Twelve times in each spraying drone, a bent leg tube has to be fixed to a flat plate. This is the block between the two. Take the tube's axis as the datum.

The tube is aluminium, 40 mm outside with a 2 mm wall. The plate's face lies 40 mm from the axis; it has two 6.6 mm holes, 56 mm apart across the tube. On the tube's other side a cap closes over it, held by two M6 screws that are also 56 mm apart and reach 11 mm below the joint. The joint must leave a 1 mm gap, half on each side of the axis.

On the plate's side the tube has a 4.5 mm hole, by which it must be kept from turning or sliding. The worst clamps are those at the hub: about 190 kg hangs from four of them, and at 1.5 g each is pulled with 700 N. Spray runs over everything. That makes 1,200 a year.

With 1,200 a year of one constant section, an extrusion die pays. The block is sawn off at 36 mm in 6061, and only holes remain to be made.

It is 70 mm wide, which leaves 7 mm outside each screw line. The half-round seat is 40 mm, and the top face lies 0.5 mm below the tube's axis, so the cap pinches the tube before the faces can meet.

M6 threads, 14 mm full depth, enter from both faces on the same lines. With their drill tips they stop about 2.5 mm short of each other. The pull adds only 350 N to each screw.

Under the seat a hollow of 40 x 10 mm takes out weight. It leaves a 5 mm web and a 5 mm foot. A 4 x 18 mm pin is pressed through the web until it stands on the foot, and so always reaches 3 mm into the tube's hole.

The model, in CadQuery:

```python
"""Clamp saddle."""

import math
import cadquery as cq

PITCH = {3: 0.5, 4: 0.7, 5: 0.8, 6: 1, 8: 1.25, 10: 1.5}
LEG_D = 40
SADDLE_H = 40
SADDLE_L = 36
SADDLE_PITCH = 56
SADDLE_W = 70
SADDLE_GAP = 1
SADDLE_THREAD = 14
SADDLE_PIN, SADDLE_FOOT = (4, 18), 5  # a pin in each saddle finds its hole in the leg tube
SIDES = (-1, 1)


def tan(a):
    return math.tan(math.radians(a))


def tapped(d, full):
    """A blind thread, open toward +y, with the tap drill's run-out under it."""
    core, deep = (d - PITCH[d]) / 2, full + 3 * PITCH[d]
    return (
        cq.Workplane("XY")
        .polyline([(0, 0), (d / 2, 0), (d / 2, -full), (core, -full), (core, -deep), (0, -deep - core / tan(59))])
        .close()
        .revolve(360, (0, 0), (0, 1))
    )


# The tube's axis is the origin; the foot lies toward -y.
part = (
    cq.Workplane("XY")
    .box(SADDLE_W, SADDLE_H - SADDLE_GAP / 2, SADDLE_L, centered=(True, False, True))
    .edges("|Z")
    .fillet(2)
    .translate((0, -SADDLE_H, 0))
)
bore = cq.Workplane("XY").circle(LEG_D / 2).extrude(SADDLE_L / 2, both=True)
window = (
    cq.Workplane("XY")
    .box(LEG_D, 10, SADDLE_L, centered=(True, False, True))
    .edges("|Z")
    .fillet(3)
    .translate((0, SADDLE_FOOT - SADDLE_H, 0))
)
part = part.cut(bore).cut(window)

thread = tapped(6, SADDLE_THREAD)
for s in SIDES:
    x = s * SADDLE_PITCH / 2
    part = part.cut(thread.rotate((0, 0, 0), (0, 0, 1), 180).translate((x, -SADDLE_H, 0)))
    part = part.cut(thread.translate((x, -SADDLE_GAP / 2, 0)))

# the pin is pressed through the web until it stands on the foot
pin = (
    cq.Workplane("XZ", origin=(0, SADDLE_FOOT - SADDLE_H, 0))
    .circle(SADDLE_PIN[0] / 2)
    .extrude(-SADDLE_PIN[1])
)

result = part.cut(pin)
```
